Eight hoses pass from a dry valve cabinet into a wet cable chain, and a wall must shut the stainless box between them. Taking the middle of the row of hoses as datum, six of 8 mm lie 12 mm apart and two of 12 mm lie 44 mm to either side; the box's sides are 65 mm away left and right, its back 22 mm below and its roof 30.4 mm above at the wall's wet face, with which it makes 39°, and the wall is joined to all four without a gap. A rubber block is pressed on its wet face by six M4 screws, at 0 and 55 mm to each side, 12 mm above and below the row, and nobody can reach behind to hold a nut; build rate 300 a year.

The wall has to be welded in all round, so it is 304 like the box, a flat laser-cut rectangle 130 mm wide and 52.4 mm high. Its top edge is cut square, so it touches the slanting roof along the wet face only, and the weld fills the groove behind, which is open to the torch until the roof goes on the box. No nut can be held behind it, so the M4 threads are cut in the wall itself, and 4 mm of thickness gives them nearly six turns. The hoses get 0.6 mm of play, in holes of 8.6 and 12.6 mm: they can be threaded through, and the rubber does the sealing. That leaves 3.4 mm of metal between neighbouring holes. The screws stand at least 7 mm clear of the hose holes, edge to edge. After tapping, the piece is tumbled, because a laser-cut edge would chafe hoses that move a little at each cycle.

CAD program (CadQuery, mm):

```python
"""Anchor bulkhead. Is seal-welded to roof, sides and back; its upper face, z = 4, is the wet one.

The origin is the middle of the row of hoses, in the dry face; +y points down, to the box's back.
"""

from math import cos, radians, sin
import cadquery as cq

SIDES = (-1, 1)
SHEET = 2


def polar(r, angle):
    return r * cos(radians(angle)), r * sin(radians(angle))


def along(origin, angle, ahead, aside=0):
    """The point that lies so far ahead of origin at that angle, and so far to the left."""
    (a, b), (c, d) = polar(ahead, angle), polar(aside, angle + 90)
    return origin[0] + a + c, origin[1] + b + d


ROD_Z = 68
BLOCK_RISE = 30
DECK_T = 16
SADDLE_Z = ROD_Z + BLOCK_RISE
BAR_H = 12
DECK_Z = SADDLE_Z + DECK_T + BAR_H
DECK_TOP = DECK_Z + DECK_T
AIR_X = 44
CHAIN_SOLE = 22
CHAIN_START, CHAIN_RISE = (460, 585), 51
CABINET_H = 332
SEAL_GAP = 2
CABINET_TOP = DECK_TOP + CABINET_H
HOSE_D = 8
AIR_HOSE_D = 12
ANCHOR_IN = 130
ANCHOR_H = 52
ANCHOR_Z = CABINET_TOP + SEAL_GAP + SHEET
HOSE_LANES, AIR_LANES = [12 * (k - 2.5) for k in range(6)], [s * AIR_X for s in SIDES]  # the hoses lie side by side in the chain
BULKHEAD_AT, BULKHEAD_T, HOSE_PLAY = -98, 4, 0.6
GLAND_SCREWS = [(x, s * 12) for x in (-55, 0, 55) for s in SIDES]

BULKHEAD_TOP = (ANCHOR_Z + ANCHOR_H - SHEET - along(CHAIN_START, CHAIN_RISE, BULKHEAD_AT)[1]) / cos(radians(CHAIN_RISE))

result = (
    cq.Workplane("XY", origin=(0, -BULKHEAD_TOP, 0))
    .box(ANCHOR_IN, BULKHEAD_TOP + CHAIN_SOLE, BULKHEAD_T, centered=(True, False, False))
    .faces(">Z")
    .workplane(origin=(0, 0, BULKHEAD_T))
    .pushPoints([(x, 0) for x in HOSE_LANES])
    .hole(HOSE_D + HOSE_PLAY)
    .pushPoints([(x, 0) for x in AIR_LANES])
    .hole(AIR_HOSE_D + HOSE_PLAY)
    .pushPoints(GLAND_SCREWS)
    .hole(4)
)
```
